Wanted: the side wall of a toy tank's hull, which also carries the axles. Two per tank, 40,000 a year. Datum: x forward from midway between the road axles, z up from the floor, in mm.

- Four steel axles, 2 mm, turn in it at (-77, 35.5), (-38, 18.5), (38, 18.5) and (76, 36.5). The first has knurled ends, 2.05 over the crests, that must pass through.
- Plates 2.5 thick meet its inner face with tabs 2.3 long. Deck: tabs 10 wide at x = 46, -26 and -70, z = 50.25, level. Bow and stern plates: 10 wide at (±63, 25.7), rising outward at 30 degrees. Front plate: 8 wide at (71.1, 43), falling forward at 30 degrees. A 2.3 mm screw with a 4.4 mm head enters each tab from outside, except the deck's at x = -70 and the front plate's.
- Its inner face is 35 from the tank's middle; the turning parts outside it begin 38 from the middle.
- The tank must clear a 10 mm obstacle.
- A road axle presses up with as much as 26 N.
- Screwdriver only, no glue.

The turning parts leave 3 mm beside the inner face. A 2.5 mm plywood sheet fits with 0.5 mm to spare, and laser cutting puts all holes and slots in one flat part that serves both sides.

The axles run straight in the wood, in 2.3 mm holes that also pass the knurls. A load of 26 N on 2 x 2.5 mm is 5.2 MPa, and it pushes upward, away from the 2.9 mm of wood under the road axles' holes.

Slots are 2.6 mm wide and 0.2 mm longer than their tabs. A screw's 4.4 mm head can bridge them and pull the tab in.

The lower edge lies at 14.5 mm, clear of the obstacle. The ends slope at 30 degrees, parallel to the plates, which leaves 1.9 mm of wood outside the bow slot. The top rises to 54 mm, so 2.4 mm remains above the deck's slots. Nose and lower corners are rounded to 3 mm for small hands.

The model, in FreeCAD:

```python
"""Hull side, drawn flat: x forward, the brief's z along y, the thickness along z."""

from math import radians, tan
import FreeCAD as App
import Part
from FreeCAD import Vector

ROAD_WHEEL_D = 31
TRACK_T = 3  # stands this far off the treads
ROAD_X, ROAD_Z = 38, ROAD_WHEEL_D / 2 + TRACK_T
DRIVE_AT, FRONT_AT = (-77, 35.5), (76, 36.5)
REAR_ROAD_AT, FRONT_ROAD_AT = (-ROAD_X, ROAD_Z), (ROAD_X, ROAD_Z)
AXLE_HOLE = 2.3  # the axles run in the plywood
PLY = 2.5  # set to each batch's measured sheet; the slots follow
SLOT_W, TAB_PLAY = PLY + 0.1, 0.2
HULL_TAB, SHORT_TAB = 10, 8
HULL_BOTTOM, HULL_TOP, DECK_Z = 14.5, 54, 51.5
KEEL_X, SHOULDER_X, STERN_X, RIM_END_X = 50, 60.5, -86, -77.5
SLOPE, NOSE_R = 30, 3
DECK_TABS_X = (46, -26)
STERN_TAB_X = -70  # a third tab, without a screw
GLACIS_SEAT = (71.1, 43, -SLOPE)
BOW_SEAT, STERN_SEAT = (63, 25.7, SLOPE), (-63, 25.7, -SLOPE)


def slots(plate, length, *seats):
    """Cuts the slots for the tabs of the plates that sit there."""
    cutters = []
    for x, z, angle in seats:
        slot = Part.makeBox(length + TAB_PLAY, SLOT_W, PLY, Vector(-(length + TAB_PLAY) / 2, -SLOT_W / 2, 0))
        slot.rotate(Vector(0, 0, 0), Vector(0, 0, 1), angle)
        slot.translate(Vector(x, z, 0))
        cutters.append(slot)
    return plate.cut(cutters)


rise = tan(radians(SLOPE))
nose_x = (KEEL_X + SHOULDER_X + (HULL_TOP - HULL_BOTTOM) / rise) / 2
deck_mid = DECK_Z - PLY / 2

points = [(-KEEL_X, HULL_BOTTOM), (KEEL_X, HULL_BOTTOM), (nose_x, HULL_BOTTOM + (nose_x - KEEL_X) * rise),
          (SHOULDER_X, HULL_TOP), (RIM_END_X, HULL_TOP), (RIM_END_X, DECK_Z), (STERN_X, DECK_Z),
          (STERN_X, HULL_BOTTOM - (STERN_X + KEEL_X) * rise)]
outline = Part.makePolygon([Vector(x, z, 0) for x, z in points + points[:1]])
side = Part.Face(outline).extrude(Vector(0, 0, PLY))

# the upright edges, all but the three at the step in the rim
upright = [e for e in side.Edges if abs(e.CenterOfMass.z - PLY / 2) < 0.01]
corners = [e for e in upright if e.CenterOfMass.x > RIM_END_X + 1 or e.CenterOfMass.y < DRIVE_AT[1]]
side = side.makeFillet(NOSE_R, corners)

side = slots(side, HULL_TAB, *[(x, deck_mid, 0) for x in (*DECK_TABS_X, STERN_TAB_X)], BOW_SEAT, STERN_SEAT)
side = slots(side, SHORT_TAB, GLACIS_SEAT)
side = side.cut([Part.makeCylinder(AXLE_HOLE / 2, PLY, Vector(x, z, 0))
                 for x, z in (DRIVE_AT, REAR_ROAD_AT, FRONT_ROAD_AT, FRONT_AT)])

result = side
Part.show(result)
```
